A knob below a microscope's stage drives the slide sideways over 70 mm through a fixed sleeve of 5 mm bore and 54 mm length, and this part runs inside that sleeve. With the sleeve's top face as datum, a rack of module 0.4 and 20 degree pressure angle lies from 1.2 to 4.4 mm above it, its pitch line 5.4 mm from the axis; the stage closes the space 5 mm above, and the part can only enter from below through a 12 mm bore before the sleeve is fitted. The knob has a D-shaped hole, 4.6 mm across its flat, whose floor lies 64 mm below the datum and is clamped by an M2 screw from underneath, while a 15 N spring washer pushes the knob down from the sleeve. Allow 220 N mm from a pupil forcing the knob at its stop, and plan for 20,000 pieces a year.

One bar of free-cutting steel makes both shaft and gear: turned, hobbed, then given its flat and thread, and blackened. The teeth take 220 / 5.4 = 41 N at the stop.

The rack's position gives 27 teeth, and the knob then needs about two turns for the full 70 mm. Their tip diameter of 11.6 mm passes up the 12 mm bore with 0.2 mm all round. One tooth more would make it 12.0 mm, which would not go in.

The gear is 4.2 mm long. Its lower face rests on the sleeve, held down by the washer, and 0.8 mm stays free above it. It covers 3 mm of the rack's height.

The shaft is 4.96 mm in diameter, for 0.04 mm of running play. Its lower end has a flat 9 mm long to turn the knob, and an M2 thread 5 mm deep, so the knob can be fitted last and taken off again.

The model, in CadQuery:

```python
"""Cross pinion, upright on the z axis. The datum, the sleeve's top face, is at z = 144."""

from math import acos, cos, degrees, pi, radians, sin, tan
import cadquery as cq

RUN = 0.04
MODULE, BACKLASH = 0.4, 0.05
X_TEETH = 27
AXLE_D = 5
POST_Z = (90, 144)
AXLE_END = 80
X_RACK_Z = (145.2, 148.4)
TAP_D, TAP_DEPTH, TAP_PITCH = 2, 5, 0.4


def polar(r, angle):
    return r * cos(radians(angle)), r * sin(radians(angle))


def gear(teeth, start, end):
    """Involute gear at 20 degrees, with a tooth on +x."""
    pitch_r = MODULE * teeth / 2
    base, root, tip = pitch_r * cos(radians(20)), pitch_r - 1.25 * MODULE, pitch_r + MODULE
    low = max(base, root + 0.1)
    middle = (low + tip) / 2

    def involute(r):
        angle = acos(min(1, base / r))
        return tan(angle) - angle

    def half(r):
        return degrees((MODULE * pi / 2 - BACKLASH) / (2 * pitch_r) + involute(pitch_r) - involute(r))

    def side(r, way, k):
        return polar(r, k * 360 / teeth + way * half(max(r, low)))

    profile = cq.Workplane("XY", origin=(0, 0, start)).moveTo(*side(root, -1, 0))
    for k in range(teeth):
        profile = (
            profile.lineTo(*side(low, -1, k))
            .threePointArc(side(middle, -1, k), side(tip, -1, k))
            .lineTo(*side(tip, 1, k))
            .threePointArc(side(middle, 1, k), side(low, 1, k))
            .lineTo(*side(root, 1, k))
            .lineTo(*side(root, -1, k + 1))
        )
    return profile.close().extrude(end - start)


def revolved(profile):
    """Corners (diameter, height), turned about z."""
    return cq.Workplane("XZ").polyline([(d / 2, z) for d, z in profile]).close().revolve(360, (0, 0), (0, 1))


X_PINION_Z, AXLE_FLAT = (POST_Z[1], X_RACK_Z[1] - 0.2), (4.4, AXLE_END + 9)
AXLE = [
    (0, X_PINION_Z[0]),
    (AXLE_D - RUN, X_PINION_Z[0]),
    (AXLE_D - RUN, AXLE_END + 0.3),
    (AXLE_D - 0.6, AXLE_END),
    (0, AXLE_END),
]

core_d = TAP_D - TAP_PITCH
core_end = AXLE_END + TAP_DEPTH + 2 * TAP_PITCH
AXLE_HOLE = [
    (0, AXLE_END),
    (TAP_D, AXLE_END),
    (TAP_D, AXLE_END + TAP_DEPTH),
    (core_d, AXLE_END + TAP_DEPTH),
    (core_d, core_end),
    (0, core_end + 0.3 * core_d),
]

flat = cq.Workplane("XY", origin=(AXLE_FLAT[0] - AXLE_D / 2, 0, AXLE_END)).box(
    3, 6, AXLE_FLAT[1] - AXLE_END, centered=(False, True, False)
)

axle = (
    revolved(AXLE)
    .union(gear(X_TEETH, *X_PINION_Z))
    .cut(flat)
    .cut(revolved(AXLE_HOLE))
)

result = axle
```
